Top cover for the rear half of a warehouse robot, round a platform that rises and falls. It keeps out dust and fingers and carries no load. Datum: the platform's axis, z = 0 on top of the white side shell.

- Lies on the shell. The body's tail ends at y = 585 with a 660 mm radius, its sides at x = ±430, its corners have a 110 mm radius. The shell's flat top begins about 15 mm inside this outline.
- Meets the front cover, which ends at y = 164.
- M5 screws into posts at x = ±150, y = 530 and x = ±396, y = 290.
- The platform with its skirt measures 503 x 443 mm, and the skirt's corners have a 4.5 mm radius. Fully raised, the skirt's lower edge is at z = 22, and no gap may open under it.
- A disc turns above, at z = 71 or higher.
- Comes off for battery changes. 300 a year.

A light cover about 830 mm wide, needed 300 times a year, suits vacuum forming: 3 mm ABS over one raised tool, then trimmed on a router. Forming asks for sloped walls and rounded edges, which the shape can give.

The raised skirt sets the height. A flat sheet would leave a slot under it, so a round podium lifts the rim of the opening to z = 24, which is 2 mm above the skirt's edge. Its wall leans 30° and releases easily from the tool. The podium's top has a 342 mm radius, so that the corners of the opening, 337 mm out, still lie on its flat.

The opening clears the skirt by 6.5 mm along its sides and by 3.6 mm at the corners, where the opening has an 18 mm radius. The outer edge follows the body 15 mm inside its outline, where the shell's flat top begins. A 2 mm seam parts it from the front cover. Four 6.6 mm holes give the M5 screws some play, so the deck comes off with one hand tool.

The model, in CadQuery:

```python
"""Rear deck. Here z counts from the floor: the top of the side shell, z = 0 in the brief, lies at z = 182."""

import math
import cadquery as cq


def sind(a):
    return math.sin(math.radians(a))


def cosd(a):
    return math.cos(math.radians(a))


def tand(a):
    return math.tan(math.radians(a))


def both(points):
    """The points and their mirror images across the centre line."""
    return [(s * x, y) for x, y in points for s in (1, -1)]


def on_nose(angle, off):
    """The point of the nose's arc so many degrees right of the middle, off outside the body's outline."""
    return ((NOSE_R + off) * sind(angle), NOSE_C - (NOSE_R + off) * cosd(angle))


CLEAR = {3: 3.4, 4: 4.5, 5: 5.5, 6: 6.6, 8: 9, 10: 11}  # ISO 273, medium
HALF_W, NOSE, NOSE_R, CORNER_R = 430, 585, 660, 110
NOSE_C = NOSE_R - NOSE
CORNER_X = HALF_W - CORNER_R
CORNER_A = math.degrees(math.asin(CORNER_X / (NOSE_R - CORNER_R)))
CORNER_Y = NOSE_C - (NOSE_R - CORNER_R) * cosd(CORNER_A)
SHELL_Z1 = 182
DECK_T, DECK_IN, DECK_SEAM = 3, 15, 165
DECK_Z = SHELL_Z1 + DECK_T
DECK_EDGE_R = 8
COVE_R = 3
PODIUM_R, PODIUM_Z, PODIUM_SLOPE = 342, 206, 30
TABLE_X, TABLE_Y, TABLE_CUT = 250, 220, 20  # half sizes of the platform without its skirt, and twice its corner radius
OPENING_GAP = 8
NOSE_POST = (150, 530)
SIDE_POST = (396, 290)


def half_plan(off, to_y):
    """The body's outline grown by off, from the nose back to to_y."""
    (tx, ty), side = on_nose(CORNER_A, off), HALF_W + off
    return (
        cq.Workplane("XY")
        .moveTo(-side, to_y)
        .lineTo(side, to_y)
        .lineTo(side, CORNER_Y)
        .tangentArcPoint((tx, ty), relative=False)
        .threePointArc(on_nose(0, off), (-tx, ty))
        .tangentArcPoint((-side, CORNER_Y), relative=False)
        .close()
    )


def deck_form(wall):
    """The deck's outer body, or with a wall its tool: a flat sheet with a round podium."""
    low, top = DECK_Z - 10, PODIUM_Z - wall
    top_r = PODIUM_R - wall * tand(45 - PODIUM_SLOPE / 2)
    low_r = top_r + (top - low) * tand(PODIUM_SLOPE)
    podium = (
        cq.Workplane("XZ")
        .polyline([(0, low), (low_r, low), (top_r, top), (0, top)])
        .close()
        .revolve(360, (0, 0), (0, 1))
        .faces(">Z")
        .edges()
        .fillet(DECK_EDGE_R - wall)
    )
    return (
        cq.Workplane("XY", origin=(0, 0, DECK_Z - wall - 12))
        .box(2 * HALF_W + 60 + wall, 2 * NOSE + 60 + wall, 12, centered=(True, True, False))
        .union(podium)
        .edges("%CIRCLE")
        .edges("<Z")
        .fillet(COVE_R + wall)
    )


REAR_DECK_HOLES = both([NOSE_POST, SIDE_POST])

opening = (
    cq.Workplane("XY")
    .rect(2 * (TABLE_X + OPENING_GAP), 2 * (TABLE_Y + OPENING_GAP))
    .extrude(2 * PODIUM_Z)
    .edges("|Z")
    .fillet(TABLE_CUT / 2 + OPENING_GAP)
)
deck_plan = (
    half_plan(-DECK_IN, -DECK_SEAM - 1)
    .extrude(2 * PODIUM_Z)
    .rotate((0, 0, 0), (0, 0, 1), 180)
    .cut(opening)
)
holes = cq.Workplane("XY").pushPoints(REAR_DECK_HOLES).circle(CLEAR[6] / 2).extrude(2 * PODIUM_Z)

result = deck_form(0).cut(deck_form(DECK_T)).intersect(deck_plan).cut(holes)
```
